This jaw closes a miniature three-finger grapple from the near side; the opposite jaw's single finger, 0.85 mm thick, passes through its middle plane. Origin on the pivot in that plane, x forward, y toward the other jaw, with the jaw 17 degrees from wide open.

- **Pivot:** an upright 0.8 mm rivet between frame plates 1.4 above and below the middle plane.
- **Cylinder:** its rod eye, 1.8 across and 0.9 thick, turns on a parallel 0.8 mm rivet at (-0.8, -2.8). That rivet is pressed in from above and has a 0.75 knurled end. The 0.8 mm rod runs back into a barrel that swings about (-9.45, -1.9), ends 6.7 from there and is 2.3 across.
- **Stop:** from here the jaw closes by 55 degrees. It must then rest on a frame face at y = 1.35, flat from x = -1.35 to 1.1.
- **Frame body:** behind x = -1.65 it fills everything inward of y = -0.35.

Fingers may force the jaw with 40 N mm against either end. It holds light model pipes. 3,000 a year, painted.

One gap of 1.1 mm in the middle plane solves two problems: the other jaw's finger passes through it with 0.125 on each side, and the rod's eye turns in it with 0.1. The jaw is 2.6 high, which leaves 0.1 to each frame plate and makes the two fingers 0.75 thick.

Zinc die casting suits the curved fingers. The die parts in the middle plane, and one slide forms the gap. The fingers reach 8.3 mm forward and curve inward to cradle a pipe.

Hub, lever and heel share one outline. The heel, of 0.3 radius, meets the frame's face 0.85 ahead of the pivot when the jaw has closed by 55 degrees. There 40 N mm becomes 40 / 0.85 = 47 N, pressed on solid metal and not on a finger.

The hub is drilled 0.85 to turn on its rivet. At the lever, the upper cheek is drilled 0.85 to pass the rivet and the lower 0.65 to hold its knurl.

The part in build123d (millimetres):

```python
"""Double jaw."""

from functools import cache
from math import cos, radians, sin, tan
from build123d import *

FINE_EDGE = 0.15
LEAD_IN = 0.1  # the lever rivet's holes run so far past the cheeks
POINT = 118  # a drill's point
BREAKOUT = 0.3  # a drill runs so far past a through hole
MOUTH = 0.25  # a countersink is so much wider than its hole
EYE_R = 1.05
RIVET_HOLE = 0.85
RIVET_SEAT = 0.65
JAW_PIVOT = (9.55, 4.35)
JAW_SHUT = 55
NOSE_HALF = 3.0
JAW_H = 2.6
SLOT_H = 1.1
HUB_R, LEVER = 1.2, (-0.8, -2.8)
HEEL_AHEAD, HEEL_R = 0.85, 0.3  # meets the frame's face when the jaw is shut
SLOT_FLOOR = -1.45
FINGER_TIP = 0.3
FINGER_EDGE = 0.2
DOUBLE_FINGER = [(-0.8, -3.75), (4.2, -3.2), (8.4, -0.1), (7.9, 0.45), (4.9, -1.7), (1.0, -1.6)]  # outer arc to the tip, inner arc back
Z = Vector(0, 0, 1)
THROUGH = 12  # more than any half size


def point_depth(across):
    return across / 2 / tan(radians(POINT / 2))


def turned(point, angle):
    c, s = cos(radians(angle)), sin(radians(angle))
    return point[0] * c - point[1] * s, point[0] * s + point[1] * c


HEEL = turned((HEEL_AHEAD, JAW_PIVOT[1] - NOSE_HALF - HEEL_R), -JAW_SHUT)


def rivet_holes(at, way, grip, slot):
    """The holes for a drive rivet in a fork: the seat goes right through, and the first cheek is then opened for the shank."""
    return [(at, way, RIVET_SEAT, grip + LEAD_IN), (at, way, RIVET_HOLE, (grip - slot) / 2 + LEAD_IN)]


DOUBLE_JAW_HOLES, SINGLE_JAW_HOLES = ([((0, 0, up * JAW_H / 2), -up * Z, RIVET_HOLE, JAW_H + BREAKOUT, RIVET_HOLE + MOUTH),  # the single jaw is fitted turned over
                                       *rivet_holes((*LEVER, up * JAW_H / 2), -up * Z, JAW_H, SLOT_H)] for up in (1, -1))


def drill_bit(across, depth, mouth=0):
    top = [(mouth / 2, -BREAKOUT), (mouth / 2, 0), (across / 2, (mouth - across) / 2)] if mouth else [(across / 2, -BREAKOUT)]
    with BuildPart() as bit:
        with BuildSketch(Plane.XZ):
            Polygon((0, -BREAKOUT), *top, (across / 2, depth), (0, depth + point_depth(across)), align=None)
        revolve(axis=Axis.Z)
    return bit.part


def end_edges(builder, axis, ends=(0, -1)):
    """The edges round the first and last flat faces along an axis."""
    groups = builder.faces().filter_by(axis).group_by(axis)
    return ShapeList(edge for end in ends for face in groups[end] for edge in face.outer_wire().edges())


def finger(points, thickness, round_faces):
    root, bow, tip, inner_tip, inner_bow, inner_root = points
    with BuildPart() as blade:
        with BuildSketch() as plan:
            with BuildLine():
                ThreePointArc(root, bow, tip)
                Line(tip, inner_tip)
                ThreePointArc(inner_tip, inner_bow, inner_root)
                Polyline(inner_root, (0, 0), root)
            make_face()
            fillet(plan.vertices().sort_by(Axis.X)[-2:], FINGER_TIP)
        extrude(amount=thickness / 2, both=True)
        fillet([edge for edge in end_edges(blade, Axis.Z, round_faces) if edge.center().X > HUB_R], FINGER_EDGE)
    return blade.part


def jaw_lever():
    """Hub, heel and lever, which both jaws share."""
    with BuildPart() as lever:
        with BuildSketch():
            Circle(HUB_R)
            with Locations(LEVER):
                Circle(EYE_R)
            with Locations(HEEL):
                Circle(HEEL_R)
            make_hull()
        extrude(amount=JAW_H / 2, both=True)
        fillet(end_edges(lever, Axis.Z), FINE_EDGE)
    return lever.part


def fork_slot(end):
    """The gap in the lever for the rod's eye, as far forward as end."""
    with BuildPart() as slot:
        with BuildSketch():
            Polygon((2 * SLOT_FLOOR, -LEAD_IN), (2 * SLOT_FLOOR, -THROUGH), (end, -THROUGH), (end, SLOT_FLOOR), (0, SLOT_FLOOR), align=None)
        extrude(amount=SLOT_H / 2, both=True)
    return slot.part


@cache
def double_jaw_casting():
    with BuildPart() as jaw:
        add(jaw_lever())
        with Locations((0, 0, (JAW_H + SLOT_H) / 4)):
            upper = add(finger(DOUBLE_FINGER, (JAW_H - SLOT_H) / 2, (-1,)))
        mirror(upper, Plane.XY)
        add(fork_slot(2 * HUB_R), mode=Mode.SUBTRACT)
    return jaw.part


casting = double_jaw_casting()
holes = DOUBLE_JAW_HOLES

with BuildPart() as piece:
    add(casting)
    for at, way, *sizes in holes:
        add(Plane(at, z_dir=way) * drill_bit(*sizes), mode=Mode.SUBTRACT)

result = piece.part
```
